Gas from a failed battery cell must stay in a duct over the middle of the lids and not reach the current bars at either side. One of these closes each side of the duct.

- Below: six lids and the frames between them, flush, 195 mm long in all. Single cells may stand 0.5 mm high or low.
- Above: a flat plastic land parallel to the stack, from 32 to 42 mm off its centreline, 2.2 mm above the lids.
- The line of contact is 34.5 mm off the centreline.
- It is fitted to the land before the unit is set on the cells, and must not lift the thin plastic.
- 200,000 a year.

The gap varies from 1.7 to 2.7 mm, so the seal has to be soft and taller than the widest gap. A foam strip 3 mm high is squeezed by 0.8 mm on a level cell, by 1.3 mm on a high one, and still by 0.3 mm on a low one. A solid rubber strip would push much harder against the thin plastic over that range. The foam is silicone, rated V0, because the gas is hot enough to burn through common polyurethane foam.

Its 3 mm width makes it as wide as it is high, so it is less likely to tip over as it is pressed, and it fits easily on the land. The 195 mm length runs the whole stack. Cut from self-adhesive sheet with a steel-rule die, it sticks to the land before assembly. The corners have a 1 mm radius.

The model, in FreeCAD:

```python
"""Duct seal, drawn unsqueezed: y = 0 is its own middle, 34.5 mm off the stack's centreline, and z = 0 its underside."""

import FreeCAD as App
import Part
from FreeCAD import Vector

CELLS, PITCH = 6, 32.5  # 26.5 thick, each in a cooling frame
EDGE_R = 1
SEAL_W = 3
SEAL_H = 3
SEAL_L = CELLS * PITCH
length = SEAL_L
width = SEAL_W
thick = SEAL_H

cut = Part.makeBox(length, width, thick, Vector(-length / 2, -width / 2, 0))
corners = [
    e for e in cut.Edges
    if abs(e.Vertexes[0].Z - e.Vertexes[1].Z) > thick / 2
]
result = cut.makeFillet(EDGE_R, corners)
Part.show(result)
```
